The iron trim at each side of a stove hangs on two flat steel straps. Each strap needs a fixing point on the outside of the firebox; please design it.

Datum: the firebox's side wall, outer face, at the strap's mid-height. The wall is 6 mm steel and can be welded to. The strap is 24 mm wide and 5 mm thick. It starts 1.5 mm out from the wall, runs straight outward, and its back face must lie flat on your part. An M5 × 10 button-head screw, head 9.5 mm across, clamps it from the front. The screw's axis must be 7.5 mm from the wall, because that is where a hex key can reach it.

The jacket's inner face is 36.5 mm from the wall. One trim piece weighs about 4 kg, so each point carries some 20 N besides the screw's clamping force. The place is warm and dry. Four per stove: 8,000 a year.

A small flat plate, welded by its edge to the firebox wall, gives the strap a seat and the screw a thread. It is 5 mm S235, laser cut, with the M5 thread tapped in a jig, and painted with the firebox.

The 5 mm thickness follows from the screw: 10 mm long, less 5 mm of strap, leaves 5 mm, or six turns of thread. No separate nut is needed behind it, where nobody could hold one.

The plate is 28 mm high, 2 mm more than the strap above and below, and the weld runs along this side, on the back face only: in front, the strap leaves just 1.5 mm beside the wall, and a larger bead would hold it off its seat. It stands 20 mm out from the wall, so the strap is supported well beyond the screw and 16.5 mm stays free to the jacket. The hole is 7.5 mm from the welded edge as asked. The two outer corners have a 3 mm radius.

The model, in OpenSCAD:

```openscad
// Faceplate lug. Carries a side strap.
//
// Drawn lying flat: x runs out from the wall, y along the height, z to the front, where the strap lies.

$fn = 96;

WALL = 6;
PLATE = 5;
BOX_X = 298.5;
WALL_X = BOX_X + WALL;
STRAP_W = 24;
SIDE_SCREW_X = 312;
LUG = [20, STRAP_W + 4];
LUG_HOLE = SIDE_SCREW_X - WALL_X;
LUG_R = 3;
HOLE_D = 5;
eps = 0.01;

module lug() {
    difference() {
        linear_extrude(PLATE)
            hull() {
                translate([0, -LUG[1] / 2])
                    square([LUG[0] - LUG_R, LUG[1]]);
                for (side = [-1, 1])
                    translate([LUG[0] - LUG_R, side * (LUG[1] / 2 - LUG_R)])
                        circle(r = LUG_R);
            }
        translate([LUG_HOLE, 0, -eps])
            cylinder(d = HOLE_D, h = PLATE + 2 * eps);
    }
}

lug();
```
